- Holds the top of a drone's landing leg under the body, and lets a broken leg be changed.
- Datum: where the leg's axis meets the body plate's underside.
- Leg: carbon tube, 25 mm outside, 1 mm wall, splayed outward 16.5° from vertical. Its top end is 6 mm down the axis from the datum. A 3.1 mm cross hole, parallel to the skid, is 16 mm below that end.
- Plate: flat, 5 mm thick here with its doubler. It can be drilled anywhere in an area 80 mm along the skid by 60 mm across, centred on the datum. M3 screws come from above.
- Battery box: its floor edge is 27 mm inboard.
- Load: a landing pushes up with 103 N at the skid, 115 mm outboard.
- Dry weather, grit. 400 a year.

A landing puts 103 x 115 = 11.8 N m into this joint. The outboard edge presses on the plate and the inboard screws are pulled. Even if those two take it all, each sees about 170 N, which is light for M3 in 6061.

The mount is milled from solid, because the tube's seat and the plate's face must meet at 16.5°. The seat is cut first from below, then the slanted face on an angle plate. The flange is 44 mm long, with its four threads 35 mm apart along the skid and 20 mm across it.

The leg enters a seat 24 mm deep, in a boss 30 mm across. A 1 mm slit splits the boss into two jaws, and one M3 bolt, 22 mm down the axis, both clamps the tube and passes through its hole. Flats 29 mm apart seat the bolt's head and nut. Undoing that bolt frees the leg.

The part in build123d (millimetres):

```python
"""Leg mount."""

from build123d import *

M3, M3_CORE, M3_CLEAR = 3, 2.5, 3.4
SEAT_PLAY = 0.05  # tube seats are bored so much over the tube
LEAD_IN = 0.4
SLIT = 1
LEG_D = 25
LEG_SPLAY = 16.5
TEE_D = 30
MOUNT_L, MOUNT_W, MOUNT_R, MOUNT_FLANGE, MOUNT_END, MOUNT_SEAT = 44, 34, 5, -12, -30, -6
MOUNT_SCREWS = [(x, y) for x in (-17.5, 17.5) for y in (-8, 12)]  # on the slanted face; +y is inboard
MOUNT_TAP, MOUNT_DRILL, MOUNT_BOLT_Z, MOUNT_FLATS, MOUNT_SLIT_Z = 6, 7, -22, 29, -13
DOWN = (Align.CENTER, Align.CENTER, Align.MAX)


def outline(*corners):
    """A polygon; a third number rounds that corner."""
    with BuildSketch() as sketch:
        with BuildLine():
            Polyline([c[:2] for c in corners], close=True)
        make_face()
        for c in corners:
            if len(c) > 2:
                fillet(sketch.vertices().sort_by_distance((c[0], c[1], 0))[0], c[2])
    return sketch.sketch


def tapped(d, core, thread, drilled):
    """A blind tapped hole, down from z = 0."""
    with BuildPart() as hole:
        Cylinder(d / 2, thread, align=DOWN)
        Cylinder(core / 2, drilled, align=DOWN)
    return hole.part


def turned(*profile):
    """A solid of revolution about z, from (radius, z) corners."""
    with BuildPart() as part:
        with BuildSketch(Plane.XZ):
            add(outline(*profile))
        revolve(axis=Axis.Z)
    return part.part


def tube_seat(d, depth):
    """A bore for a tube, down from z = 0, with its lead-in."""
    r = (d + SEAT_PLAY) / 2
    return turned((0, 0), (r + LEAD_IN, 0), (r, -LEAD_IN), (r, -depth), (0, -depth))


MOUNT_FACE = Rot(LEG_SPLAY, 0, 0)  # the face under the lower plate, in the leg's axes

with BuildPart() as mount:
    with BuildSketch(Plane.XY.offset(MOUNT_FLANGE)):
        RectangleRounded(MOUNT_L, MOUNT_W, MOUNT_R)
    extrude(amount=MOUNT_W)
    split(bisect_by=Plane(MOUNT_FACE), keep=Keep.BOTTOM)
    with BuildSketch(Plane.XY.offset(MOUNT_END)):
        Circle(TEE_D / 2)
        Rectangle(MOUNT_FLATS, 2 * TEE_D, mode=Mode.INTERSECT)  # flats for the bolt's head and nut
    extrude(amount=MOUNT_FLANGE - MOUNT_END)
    with Locations(Location((0, 0, MOUNT_END), (180, 0, 0))):
        add(tube_seat(LEG_D, MOUNT_SEAT - MOUNT_END), mode=Mode.SUBTRACT)
    with Locations((0, 0, MOUNT_SLIT_Z)):
        Box(SLIT, 2 * TEE_D, TEE_D, align=DOWN, mode=Mode.SUBTRACT)
    with Locations(Location((0, 0, MOUNT_BOLT_Z), (0, 90, 0))):
        Cylinder(M3_CLEAR / 2, 2 * TEE_D, mode=Mode.SUBTRACT)
    with Locations(*[MOUNT_FACE * Pos(x, y) for x, y in MOUNT_SCREWS]):
        add(tapped(M3, M3_CORE, MOUNT_TAP, MOUNT_DRILL), mode=Mode.SUBTRACT)

result = mount.part
```
